Link two actuators of a drone's arm at right angles.

Datum: the point on the second axis straight above the first; x runs along the second axis, y along the first, z up.

- First actuator: axis along y at z = −63 mm, front face at y = 7, body 58 mm across toward −y. Six M3 threads on 52 mm, two of them 30° either side of +z. Its output needs a 43 mm opening.
- Second: axis along x at z = 0, front face at x = 20, body 47 mm across toward −x. Four M2.5 threads on 41 mm, at 45°. Opening 33 mm.
- The link's faces clamp both output bearings. Rotating heads start 4.5 mm in front of each face. The next link turns on the first one's head; its hub has a radius of 27 mm, from y = 13 to 20.
- End-stop pins: 4 mm, 26 mm above the first axis; 3 mm, 24.5 mm below the second.
- Load: 4.6 N m held about y or z, 2.2 N m about x, 16 N m peak about the first axis, 7.5 N m peak about the second.
- 60 a year.

Both bearings rely on flat faces exactly square to each other, so I mill the bracket from one block of 7075-T6. A joint between two plates would add its own error.

Each actuator gets a ring 4 mm thick, which stays 0.5 mm clear of the rotating head. Countersunk holes keep the screws flush in it.

Between the two bodies, from z = −34 to −23.5 mm, there are 10.5 mm. A shelf of 4 mm, 40 mm wide, runs through this gap and joins the rings. It has 1 mm below it and 5.5 mm above. In front of the first ring it passes 3 mm over the turning link's hub.

The 16 N m peak bends the second ring's plate across its thickness. Where the plate stands on the shelf, the pin's hole leaves 37 × 4 mm: 16,000/99 = 162 MPa. The weakest place is higher, at the lower screws, where the opening and the countersunk holes leave 18 mm. If the plate carried the whole peak there, without help from the body behind it, that would be 16,000/43 = 370 MPa. 7075-T6 yields near 500 MPa, so it holds. Fillets round the inner corners of each outline, also where shelf and upright meet. The corners between the first ring's plate and the shelf's underside stay sharp; the 7.5 N m peak bends the 30 × 4 mm there at 7,500/80 = 94 MPa.

The pins' holes are reamed 0.02 mm under size, so the pins press in.

The part in OpenSCAD (millimetres):

```openscad
// Elbow bracket. The origin lies on the second axis (A4), square above the first (A3); x runs along the second axis and y along the first.

$fn = 144;

ring_t = 4;
head_z = 9;
clearance = 0.4;  // clearance holes
sunk = 2.24;

// the actuators' rings: bearing, ring's diameter, screw circle, count, start and screw
medium_bearing = 35;
medium_ring_d = 61;
medium_ring_pcd = 52;
medium_count = 6;
medium_ring_start = 0;
medium_screw = 3;

small_bearing = 25;
small_ring_d = 49;
small_ring_pcd = 41;
small_count = 4;
small_ring_start = 45;
small_screw = 2.5;

upper_x = [13, 20];
a2_x = upper_x[1] - ring_t;
a3_x = a2_x - head_z;
fore_offset = 63;
a3_clock = 30;
a4_u = 20;
elbow_w = 40;
elbow_shelf = [-33, -29];
elbow_back = -3;
arm_stop = [26, 4];
fore_stop = [24.5, 3];
stop_grip = 0.02;  // a stop pin's hole is reamed this much under size

low = elbow_shelf[0];
high = elbow_shelf[1];
front = a4_u + ring_t;
shelf_r = 5.2;
eps = 0.01;

// Rounds the inner corners of an outline.
module fillet_hollows(r) {
    offset(r = -r) offset(delta = r) children();
}

// A hole down from z = 0; sink: the countersink's diameter.
module drill(d, depth, sink = 0) {
    translate([0, 0, -depth - eps])
        cylinder(d = d, h = depth + 2 * eps);
    if (sink > 0) {
        sink_h = (sink - d) / 2;
        translate([0, 0, -sink_h])
            cylinder(r1 = d / 2, r2 = sink / 2 + eps, h = sink_h + eps);
    }
}

// The bore and screw circle with which a link holds an actuator and clamps its output bearing; z = 0 is the ring's outer side.
module link_ring(bearing, pcd, count, start, screw) {
    ring_bore = bearing + 8;
    drill(ring_bore, ring_t, sink = ring_bore + 0.6);
    for (k = [0 : count - 1])
        rotate(start + 360 * k / count)
            translate([pcd / 2, 0, 0])
                drill(screw + clearance, ring_t, sink = sunk * screw);
}

module cheek() {
    translate([0, a3_x + ring_t, 0])
        rotate([90, 0, 0])
            linear_extrude(ring_t)
                fillet_hollows(3.5) {
                    translate([0, -fore_offset]) circle(d = medium_ring_d);
                    polygon([
                        [elbow_back, high], [elbow_back, low - 8],
                        [front, low - 16], [front, high]
                    ]);
                }
}

module shelf() {
    rotate([90, 0, 0])
        linear_extrude(elbow_w, center = true)
            polygon(concat(
                [[elbow_back, low], [front, low], [front, high + 8], [a4_u, high + 8]],
                [for (a = [0 : -3 : -90])
                    [a4_u - shelf_r + shelf_r * cos(a), high + shelf_r + shelf_r * sin(a)]],
                [[elbow_back, high]]
            ));
}

module upright() {
    translate([a4_u, 0, 0])
        rotate([90, 0, 90])
            linear_extrude(ring_t)
                fillet_hollows(6.5) {
                    circle(d = small_ring_d);
                    translate([-elbow_w / 2, high]) square([elbow_w, -high]);
                }
}

difference() {
    union() {
        cheek();
        shelf();
        upright();
    }

    translate([0, a3_x + ring_t, -fore_offset])
        rotate([-90, 0, 0])
            rotate(-90 - a3_clock) {
                link_ring(medium_bearing, medium_ring_pcd, medium_count, medium_ring_start, medium_screw);
                rotate(a3_clock)
                    translate([arm_stop[0], 0, 0])
                        drill(arm_stop[1] - stop_grip, ring_t);
            }

    translate([front, 0, 0])
        rotate([90, 0, 90]) {
            link_ring(small_bearing, small_ring_pcd, small_count, small_ring_start, small_screw);
            translate([0, -fore_stop[0], 0])
                drill(fore_stop[1] - stop_grip, ring_t + 1);
        }
}
```
